A depth camera looks out of a recess low in a robot's front cover. The recess needs a bright frame that finishes the edge of a dark window.

- The recess floor is flat and leans back by 11°. Measured from its centre, it is 76 wide at 27 below and widens evenly to 114 at 28 above, where the cover ends.
- The camera's hole in that floor is 66 × 28, centred 2 above the floor's centre. The frame must stay clear of its view.
- A window pane 1.5 thick lies on the same floor inside the frame and will be cut to suit it.
- The frame is fixed to the painted floor, with nothing visible from outside.
- Guests' shoes and cleaning cloths touch it. It carries no load.
- 1,500 a year, with a mirror-bright metallic look.

The look is metal but the duty is only trim, so a plated plastic frame is enough. ABS is the usual choice for chrome plating, because its surface can be etched to hold the metal.

The outline repeats the recess: 74 mm wide at the bottom, 108 mm at the top and 52 mm high, with rounded corners. That leaves a narrow border of painted floor all round. The band is 4.5 mm wide at the floor, which gives the adhesive its area, and the opening inside clears the camera's hole on every side.

It stands 4 mm high, so the 1.5 mm pane lies protected below its crest. Both flanks slope by 0.8 mm over that height. The slope releases the part from a plain two-part tool and catches the light. With a flat back and no undercut, it needs no slides.

Both edges of the crest are rounded to 0.5 mm. Chrome plating builds up thick and rough on sharp outer edges, where cloths would catch and shoes would chip it. The crest is 2.9 mm wide and has room for that: 2.1 mm of it stays flat.

The part in CadQuery (millimetres):

```python
"""Camera bezel. The origin is the centre of the recess floor, and y runs up that floor. The back lies on it at z = 0; the crest, at z = -4, faces outward."""

import math
import cadquery as cq

BEZEL = [(37, -25, 10), (54, 27, 5)]
BEZEL_W = 4.5
BEZEL_T = 4
CREST_R = 0.5  # chrome builds up on sharper edges


def both(half):
    """A whole outline from its half on the + side."""
    return [*half, *[(-x, y, radius) for x, y, radius in reversed(half)]]


def corners(points):
    """Each corner of an outline, the ways to its two neighbours, and its radius."""
    spots = [cq.Vector(x, y) for x, y, _ in points]
    for k, (here, p) in enumerate(zip(spots, points)):
        yield here, (spots[k - 1] - here).normalized(), (spots[(k + 1) % len(spots)] - here).normalized(), p[2]


def grown(points, by):
    """The outline, convex and counterclockwise, moved outward."""
    moved = []
    for here, back, on, radius in corners(points):
        first, second = cq.Vector(-back.y, back.x), cq.Vector(on.y, -on.x)
        spot = here + (first + second) * (by / (1 + first.dot(second)))
        moved.append((spot.x, spot.y, max(radius + by, 0.8)))
    return moved


def outline(height, points):
    """The wire of an outline with rounded corners."""
    runs = []
    for here, back, on, radius in corners(points):
        half = back.getAngle(on) / 2
        leg, crest = radius / math.tan(half), radius / math.sin(half) - radius
        run = (here + back * leg, here + (back + on).normalized() * crest, here + on * leg)
        runs.append([(p.x, p.y) for p in run])
    path = cq.Workplane("XY", origin=(0, 0, height)).moveTo(*runs[0][0])
    for k, (start, middle, end) in enumerate(runs):
        if k:
            path = path.lineTo(*start)
        path = path.threePointArc(middle, end)
    return path.close().val()


def taper(*levels):
    """A drafted solid through (height, outline) levels."""
    return cq.Workplane(obj=cq.Solid.makeLoft([outline(h, points) for h, points in levels], True))


bezel = taper((0, both(BEZEL)), (-BEZEL_T, grown(both(BEZEL), -0.8)))
bezel = bezel.cut(taper((0, grown(both(BEZEL), -BEZEL_W)), (-BEZEL_T, grown(both(BEZEL), 0.8 - BEZEL_W))))
bezel = bezel.faces("<Z").edges().fillet(CREST_R)  # both edges of the crest

result = bezel
```
